- Fills the space under the lower bearing in the steering hinge of a 60 t articulated loader, and sets the height at which the hinge carries its share of weight.
- Stands on the flat upper face of a welded steel boss with a 150 mm bore.
- Carries the inner ring of a taper roller bearing, 150 mm bore.
- A pin of 149.97 mm passes through.
- Distance from boss to bearing: nominally 18 mm, but it differs from one welded frame to the next.
- A lip seal for a 180 mm shaft runs on its outside as the machine steers.
- Clamped by up to 600 kN. Grease inside, wet grit outside.
- Two hinges to a machine: 120 a year.

Two hinges one above the other share the weight only if both are set to the frame as it came out of welding. This ring is the cheapest place to correct that: it is faced to the gap measured in its own fork.

I turn it from C45, which is harder than plain structural steel and so a better track for the seal's lip. The outside is 180 mm, the shaft size the seal is made for. The bore is 150.3 mm, a third of a millimetre over the pin, so the ring slips on and leaves it to the bearings and bosses to locate the pin. Nominal length is 18 mm, but a blank of just that length would have nothing to face off and be too short for any fork whose gap came out wider. So the blank is 20 mm long, which serves gaps up to that size. Its bearing end is faced to the measured gap, and then chamfered again.

Edges have 1 mm chamfers, which spare the seal's lip when it is pushed over. Between them the end faces keep about 6,670 mm², so the clamping force presses with 600,000 / 6,670 = 90 MPa, well below what the steel bears.

The part in FreeCAD (millimetres):

```python
"""Hitch spacer. Faced to the gap that is measured in its fork, so that both hitches share the weight.
Drawn as the blank, with stock to face off at the bearing's end; that end is chamfered again after facing.
z = 0 is half way up the nominal length: the boss's face lies at z = -9, the bearing's at z = 9."""

import FreeCAD as App
import Part
from FreeCAD import Vector

PIN_D = 150
PIN_PLAY = 0.3
END_PLAY = 1
HITCH_EYE = 204
BEARING_W = 77
BEARING_SHOULDER = 8
HITCH_HEAD_D = 180
FACING_STOCK = 2  # over the nominal length, for forks whose gap came out wider


def turned(profile):
    """Revolves a profile of (radius, height) about the z axis."""
    points = [Vector(r, 0, z) for r, z in profile]
    face = Part.Face(Part.makePolygon(points + points[:1]))
    return face.revolve(Vector(0, 0, 0), Vector(0, 0, 1), 360)


def sleeve(bore, d, z0, z1, lead):
    """The profile of a ring, with a lead-in at every edge."""
    a, b = bore / 2, d / 2
    return [(a + lead, z0), (b - lead, z0), (b, z0 + lead), (b, z1 - lead), (b - lead, z1), (a + lead, z1), (a, z1 - lead),
        (a, z0 + lead)]


CONE_FACE = BEARING_SHOULDER + BEARING_W
SPACER_L = HITCH_EYE / 2 + END_PLAY - CONE_FACE
bore = PIN_D + PIN_PLAY
d = HITCH_HEAD_D
length = SPACER_L

result = turned(sleeve(bore, d, -length / 2, length / 2 + FACING_STOCK, 1))
Part.show(result)
```
